Two electrical boxes, about 3 kg together, hang side by side behind a water monitor and must come off by hand. You are designing what they hang on.

The datum is the centre of the left box's back, x to the right, y up, seen from the boxes. Each box is 95 × 152 with a flat back; the right one is centred at x = 103. Hand knobs from behind hold them, with M6 studs 12 long, into threads 9.5 deep at (0, 48), (20, −62), (103, 48) and (123, −62). At least 6 mm of stud must engage.

The monitor offers a post with an end face 28 wide and 40 high, centred at (8.5, −16), with M6 threads at (8.5, −28) and (8.5, −4). Nothing may show past the boxes' outline. Outdoors, 300 a year.

All four knobs and the post's face are parallel, so one flat plate joins them. It is laser cut from 5052-H32, countersunk in a jig, tumbled and painted.

Thickness is set from two sides. A 12 mm stud must keep 6 in the box, so the plate may be 6 at most. The boxes lie flat on it, so the post's M6 screws need countersinks, 3.5 deep. At 6 mm there are still 2.5 below them.

The outline reaches 10 mm past the outermost knob centres: 143 × 130, inside the boxes' outline. A window of 66 × 78 between the knobs saves about 80 g. The bars round it are at least 26 wide, and the side over the post keeps 46. Knob holes of 7 give the studs 1 mm of play to find their threads.

The part in FreeCAD (millimetres):

```python
"""Box plate."""

import FreeCAD as App
import Part
from FreeCAD import Vector

PAN_Z = 170
BOX_W = 95
BOX_Y = -8.5
BOX_Z = 186
BOX_GAP = 8
BOX_PITCH = BOX_W + BOX_GAP
BOSS_X = 20
BOSS_Y = 48
KNOBS = [(0, BOSS_Y), (BOSS_X, -62)]  # the lower one leaves finger room below the post
PLATE_T, PLATE_SCREW_Z, KNOB_HOLE = 6, 12, 7
PLATE_SCREWS = [(-BOX_Y, PAN_Z - BOX_Z + s * PLATE_SCREW_Z) for s in (-1, 1)]
PLATE_KNOBS = [(x + k * BOX_PITCH, y) for k in (0, 1) for x, y in KNOBS]


def plate_blank():
    (left, top), (right, bottom) = PLATE_KNOBS[0], PLATE_KNOBS[-1]
    x, y = (left + right) / 2, (top + bottom) / 2
    blank = Part.makeBox(right - left + 20, top - bottom + 20, PLATE_T,
                         Vector(left - 10, bottom - 10, -PLATE_T))
    window = Part.makeBox(66, 78, PLATE_T, Vector(x + 8 - 66 / 2, y - 78 / 2, -PLATE_T))
    blank = blank.cut(window)
    corners = [e for e in blank.Edges if e.BoundBox.ZLength > PLATE_T / 2]
    return blank.makeFillet(8, corners)


holes = []
for x, y in PLATE_KNOBS:
    holes.append(Part.makeCylinder(KNOB_HOLE / 2, PLATE_T + 2, Vector(x, y, -PLATE_T - 1)))
for x, y in PLATE_SCREWS:
    holes.append(Part.makeCylinder(3.3, PLATE_T + 2, Vector(x, y, -PLATE_T - 1)))
    # 90 degree countersink: as deep as it widens
    sink = 6.8 - 3.3
    holes.append(Part.makeCone(3.3, 6.8, sink, Vector(x, y, -sink)))

plate = plate_blank()
for hole in holes:
    plate = plate.cut(hole)

result = plate.removeSplitter()
Part.show(result)
```
